This part closes the top of a chip conveyor's trough over its level head, where chains and scrapers turn round two sprockets.
- Datum: the trough's head end, its centre line and the level top of its walls.
- The trough is 230 mm wide. Its walls are folded inwards into ledges that reach 35 mm in from each side.
- M5 nuts lie under the ledges, 103 mm to each side of the centre line, at 26, 172, 318 and 464 mm from the end.
- At 503.9 mm the top bends down by 32°. A 2 mm cover lies on that slope and ends 3 mm short of the bend. Its nearest screws are 49 mm down the slope, with heads 9.5 mm across.
- Splash running down from the head must not enter between the two covers.
- Moving parts pass more than 50 mm below.
- It comes off for blade changes, and only with a tool.
- 300 a year.

Flat ledges and a single change of slope need only one sheet with one bend. It is laser-cut from 2 mm S235, bent and coated; 300 a year would not pay for a press tool.

The joint at the bend decides the shape. The sheet runs on past it with a lip 16 mm long, bent down by 32°. The lip's underside lies 2 mm above the slope, just the thickness of the cover there, so it rests on that cover like a roof tile and sheds splash downhill. It ends some 25 mm above the nearest screw heads, which stay free.

At 226 mm wide the sheet stays 2 mm inside the casing on each side. Eight holes of 5.5 mm take the M5 screws. Screwed down to both ledges, the sheet also braces the open top of the trough. It weighs 226 × 524 × 2 mm × 7.85 g/cm³ = 1.9 kg, so one person lifts it off.

The model, in build123d:

```python
"""Head cover. Its lip laps over the incline cover at the knee.
Y runs from the trough's tail to its head end, which lies at Y = 1220; Z = 0 is the level top of the walls."""

from math import atan2, cos, degrees, radians, sin, tan
from build123d import *

SIDES = (-1, 1)
CLEARANCE = {4: 4.5, 5: 5.5, 6: 6.6, 8: 9}
CORNER = 2
LENGTH = 1220
SHEET = 2
TAIL_TOP = 135
HEAD_TOP = 420
TOP_BEND_Y, TOP_ANGLE = 260, 32
TOP_KNEE_Y = TOP_BEND_Y + (HEAD_TOP - TAIL_TOP) / tan(radians(TOP_ANGLE))
COVER_WIDTH = 226
COVER_LAP = 16
COVER_SCREW_X, COVER_THREAD = 103, 5
HEAD_SCREWS = [756 + 146 * k for k in range(4)]


def step(point, heading, length):
    return (point[0] + length * cos(radians(heading)), point[1] + length * sin(radians(heading)))


def headings(points):
    return [degrees(atan2(b[1] - a[1], b[0] - a[0])) for a, b in zip(points, points[1:])]


def turned(before, after):
    return (after - before + 180) % 360 - 180


def beside(points, radii, gap):
    """The line with rounded corners that runs gap to the left of the given one."""
    ways = headings(points)
    turns = [0, *(turned(a, b) for a, b in zip(ways, ways[1:])), 0]
    moved = [step(p, way + 90 + turn / 2, gap / cos(radians(turn / 2))) for p, way, turn in zip(points, [ways[0], *ways], turns)]
    return moved, [r - gap if turn > 0 else r + gap for r, turn in zip(radii, turns[1:])]


def strip(plane, points, radii, near, far):
    """Section of bent metal whose faces lie near and far to the left of a line with rounded corners."""
    (a, a_radii), (b, b_radii) = beside(points, radii, near), beside(points, radii, far)
    with BuildSketch(plane) as section:
        with BuildLine():
            FilletPolyline(a, radius=a_radii)
            FilletPolyline(b, radius=b_radii)
            Line(a[0], b[0])
            Line(a[-1], b[-1])
        make_face()
    return section.sketch


def free_corners(part):
    """The edges across a bent sheet's thickness."""
    return part.edges().filter_by(GeomType.LINE).filter_by(lambda edge: abs(edge.length - SHEET) < 0.001)


knee = (TOP_KNEE_Y - SHEET / sin(radians(TOP_ANGLE)), 0)
with BuildPart() as part:
    extrude(strip(Plane.YZ, [step(knee, 180 + TOP_ANGLE, COVER_LAP), knee, (LENGTH, 0)], [SHEET], 0, SHEET), COVER_WIDTH / 2, both=True)
    fillet(free_corners(part), CORNER)
    with Locations([(side * COVER_SCREW_X, y) for side in SIDES for y in HEAD_SCREWS]):
        Hole(CLEARANCE[COVER_THREAD] / 2)

result = part.part
```
